A robot vacuum rolls on two wheels whose carrier turns freely about an upright 2 mm steel shaft. Heights are from the floor on that shaft's axis. The shaft's foot is at 9.3 mm. A pinion 6.2 mm across and 2.8 mm long is pressed on it from 11.15 mm up. A washer's underside at 18.2 mm carries the robot's weight, 1.1 N here. The level 2 mm axle lies at 8 mm and must come out downward for cleaning. It carries a crown 10.9 mm across, between 2.1 and 5.6 mm to one side of the shaft, and a wheel from 7.1 mm outward on each side. A round cover of 29.2 mm inside diameter snaps on from below; its two tongues reach up into the carrier to 6.9 mm and keep the axle from dropping out. Design the carrier, with as little rocking as the height allows, for 200,000 robots a year.

Rocking depends on how far apart the carrier bears on the shaft, so it runs on the shaft both above and below the pinion. A stirrup under the roof holds the lower bearing. With 0.15 mm of play over 8.9 mm the carrier tilts by about 1° each way.

The pinion sits inside the stirrup, so a window in the side wall, 7.2 mm wide, lets it in before the shaft is pressed through. The window's top is 0.15 mm above the pinion. When the robot is lifted, the carrier hangs there.

The body is 29.1 mm across with flats 14 mm apart, which leave 0.1 mm to the wheels. The axle lies in two slots open at the bottom. Above 9.6 mm the round ends step in to make a ledge for the cover's snap.

Acetal runs on steel without bushes. Walls are 1.2 to 1.7 mm, except beside the lower bearing, where the crown leaves room for only 0.8 mm. One side core forms the window.

CAD program (build123d, mm):

```python
"""Turret."""

from functools import cache
from math import radians, tan
from build123d import *

DRAFT = 0.6
THIN = 1.2
THIN_BLEND = THIN / 2
CUT = Mode.SUBTRACT
BOSS_D = 5
RUN_D = 2.15
GATE_ROOM = 0.55
TRAY_Z = 18.5
TURRET_D = 31
DRIVE_WHEEL_D = 16
DOME_WALL = 1
DOME_BEAD = 0.45
TURRET_FLAT, TURRET_Z, TURRET_LEDGE_Z, TURRET_ROOF_Z = 7, 5.5, 9.6, 14.4
STIRRUP_X, STIRRUP_W, AXLE_PINION_Z, AXLE_PINION_L, PINION_PLAY = -1.9, 7.2, 11.15, 2.8, 0.15
SHAFT_Z = 9.3
WASHER_T = 0.3
AXLE_Z = DRIVE_WHEEL_D / 2
TURRET_R = TURRET_D / 2 - DOME_WALL + 0.05


def lean(height, angle=DRAFT):
    return abs(height) * tan(radians(angle))


def outline(corners, plane=Plane.XY):
    """A polygon; a corner's third number is its radius."""
    with BuildSketch() as sketch:
        turn = sum(a[0] * b[1] - a[1] * b[0] for a, b in zip(corners, [*corners[1:], corners[0]]))
        Polygon(*[c[:2] for c in corners][:: 1 if turn > 0 else -1], align=None)
        for x, y, radius in (c for c in corners if len(c) == 3):
            fillet(sketch.vertices().sort_by_distance((x, y, 0))[0], radius)
    return plane * sketch.sketch


def oblong(width, length, radius=0, at=(0, 0)):
    with BuildSketch() as sketch, Locations(at):
        RectangleRounded(width, length, radius) if radius else Rectangle(width, length)
    return sketch.sketch


def disc(diameter, at=(0, 0)):
    with BuildSketch() as sketch, Locations(at):
        Circle(diameter / 2)
    return sketch.sketch


def prism(sketch, start, end, angle=DRAFT, mode=Mode.ADD):
    """The sketch drawn from one height to another, narrowing by the draft angle."""
    root = Plane((0, 0, start), z_dir=(0, 0, end - start))
    with BuildPart() as drawn:
        extrude(Pos(0, 0, start) * sketch, abs(end - start), dir=root.z_dir)
        if angle:
            draft(drawn.faces() - drawn.faces().filter_by(Plane.XY), root, angle)
    return add(drawn.part, mode=mode)


def block(x0, x1, y0, y1, start, end, angle=DRAFT, mode=Mode.ADD):
    return prism(oblong(abs(x1 - x0), abs(y1 - y0), at=((x0 + x1) / 2, (y0 + y1) / 2)), start, end, angle, mode)


def turned(profile, spots=((0, 0),), mode=Mode.ADD):
    """A profile of (radius, height) turned about an upright axis at each spot."""
    with BuildPart() as body:
        revolve(outline(profile, Plane.XZ), Axis.Z)
    return add([Pos(x, y) * body.part for x, y in spots], mode=mode)


def posts(spots, diameter, start, end, angle=DRAFT, mode=Mode.ADD):
    """Round bosses that have the diameter at their end, and grow toward their start."""
    return turned([(0, start), (diameter / 2 + lean(end - start, angle), start), (diameter / 2, end), (0, end)], spots, mode)


def bore(diameter, mouth, end, spots=((0, 0),)):
    """A seat for a pin or shaft, with a lead-in."""
    way = 1 if end > mouth else -1
    turned([(0, mouth), (diameter / 2 + 0.2, mouth), (diameter / 2, mouth + way * 0.3), (diameter / 2, end), (0, end)], spots, CUT)


def blend(body, radius, z=None):
    """Rounds the sharp inside corners that lie at a height, or else those that stand upright."""
    sides = {}
    for face in body.faces():
        for edge in face.edges():
            heights = [(edge @ along).Z for along in (0, 0.5, 1)]
            upright = abs(heights[2] - heights[0]) > 0.95 * edge.length
            if upright if z is None else all(abs(height - z) < 0.001 for height in heights):
                sides.setdefault(edge, []).append(face.normal_at(edge @ 0.5))
    return fillet([edge for edge, normals in sides.items() if normals[0].cross(normals[-1]).dot(edge % 0.5) < -0.5], radius)


def rounded_prism(sketch, start, end, radius, angle=DRAFT, mode=Mode.ADD):
    """A prism with a radius round its far end."""
    with BuildPart() as body:
        prism(sketch, start, end, angle)
        fillet(body.faces().sort_by(Axis.Z, reverse=end < start)[-1].edges(), radius)
    return add(body.part, mode=mode)


def fork(width, centre, open_end, plane, angle=2):
    """A notch with a round bottom about its centre (u, v), open toward v = open_end."""
    (u, v), half = centre, width / 2
    mouth = half + lean(open_end - v, angle)
    with BuildSketch() as sketch:
        add(outline([(u - half, v), (u + half, v), (u + mouth, open_end), (u - mouth, open_end)]))
        add(disc(width, centre))
    return plane * sketch.sketch


def turret_outline(radius, flat):
    with BuildSketch() as sketch:
        Circle(radius)
        Rectangle(2 * flat, 2 * TURRET_D, mode=Mode.INTERSECT)
        fillet(sketch.vertices(), flat - 5)
    return sketch.sketch


def pinion_window():
    """The pinion goes into its stirrup from the side, with its gate below; the lifted turret hangs on its top."""
    low, high = AXLE_PINION_Z - GATE_ROOM, AXLE_PINION_Z + AXLE_PINION_L + PINION_PLAY
    with BuildPart() as window:
        extrude(Plane.YZ.offset(STIRRUP_X - 0.1) * oblong(STIRRUP_W, high - low, at=(0, (low + high) / 2)), TURRET_D, taper=-DRAFT)
    return window.part


@cache
def make_turret():
    """It rides on the shaft above and below the pinion, over 9, and so rocks by 2 degrees at most from side to side.
    The dome hides it; the origin is on the floor under the swivel."""
    roof_top, half = TURRET_ROOF_Z + THIN, STIRRUP_W / 2 + THIN + 0.1
    with BuildPart() as turret:
        prism(turret_outline(TURRET_R, TURRET_FLAT), TURRET_LEDGE_Z, TURRET_Z)
        rounded_prism(turret_outline(TURRET_R - DOME_BEAD - 0.1, TURRET_FLAT), TURRET_LEDGE_Z, roof_top, THIN_BLEND + THIN)
        rounded_prism(turret_outline(TURRET_R - 1.7, TURRET_FLAT - THIN - 0.07), TURRET_Z, TURRET_ROOF_Z, THIN_BLEND, mode=CUT)
        block(STIRRUP_X - 0.05, TURRET_FLAT - 0.5, -half, half, TURRET_ROOF_Z, SHAFT_Z)
        add(pinion_window(), mode=CUT)
        posts([(0, 0)], BOSS_D - 0.4, roof_top, TRAY_Z - WASHER_T)
        blend(turret, THIN_BLEND, roof_top)
        bore(RUN_D, TRAY_Z - WASHER_T, SHAFT_Z)
        extrude(fork(RUN_D, (0, AXLE_Z), TURRET_Z, Plane.YZ, 4), TURRET_D, both=True, mode=CUT)
    return turret.part


result = make_turret()
```
